- Three indicators on a white control panel should look dark when off and glow when lit. This part is what the user sees of them.
- Panel: 2 mm thick, with three round-ended slots 7.6 x 2.6 in a row, 11.8 apart. The visible faces lie flush with the panel.
- Behind it, a light guide ends in three oval tips, 5 x 1.8 and 1.4 long, on the same centres. They rise from a bar whose front is 3.5 behind the panel's face.
- Key flanges pass 2.95 below the slots' centre line; the case is 37 wide inside.
- It must not fall out in handling before the case is closed.
- Dry rooms, up to 40 °C. Yearly need: 50,000.

One piece for all three slots saves handling, so I put three windows on a common bar and mould it in smoked polycarbonate, which hides the inside yet passes an LED's light. The windows are 0.06 mm larger than the slots each way, which holds the strip in place once it is pressed in from behind. A 0.15 mm chamfer starts them.

The bar is 33.2 x 4.4 mm and 1.5 mm thick. It stops against the panel's back and fills the space to the light guide. Its half height of 2.2 mm clears the key flanges by 0.75 mm. Behind each window I sink a 5.2 x 2 mm pocket through the bar, so the tip comes within 0.1 mm of the window and only 2 mm of smoked plastic dims it. The parting line runs at the bar, out of sight.

The model, in build123d:

```python
"""Window strip. Three smoked windows on a bar, which is pocketed behind each for the tip of a light pipe."""

from build123d import *

WALL = 2
KEY_PITCH = 11.8
KEY_XS = (-KEY_PITCH, 0, KEY_PITCH)
WINDOW_LENGTH = 7.6
WINDOW_HEIGHT = 2.6
STRIP_BAR = 1.5
STRIP_HEIGHT = 4.4
PIPE_TIP = (5, 1.8)
STRIP_BACK = WALL + STRIP_BAR

with BuildPart() as strip:
    with BuildSketch():
        with GridLocations(KEY_PITCH, 0, len(KEY_XS), 1):
            SlotOverall(WINDOW_LENGTH + 0.06, WINDOW_HEIGHT + 0.06)
    extrude(amount=-WALL)
    chamfer(strip.faces().group_by(Axis.Z)[-1].edges(), 0.15)
    with BuildSketch(Plane.XY.offset(-WALL)):
        RectangleRounded(2 * KEY_PITCH + WINDOW_LENGTH + 2, STRIP_HEIGHT, 1)
    extrude(amount=-STRIP_BAR)
    with BuildSketch(Plane.XY.offset(-STRIP_BACK)):
        with GridLocations(KEY_PITCH, 0, len(KEY_XS), 1):
            SlotOverall(PIPE_TIP[0] + 0.2, PIPE_TIP[1] + 0.2)
    extrude(amount=STRIP_BAR, taper=3, mode=Mode.SUBTRACT)

result = strip.part
```
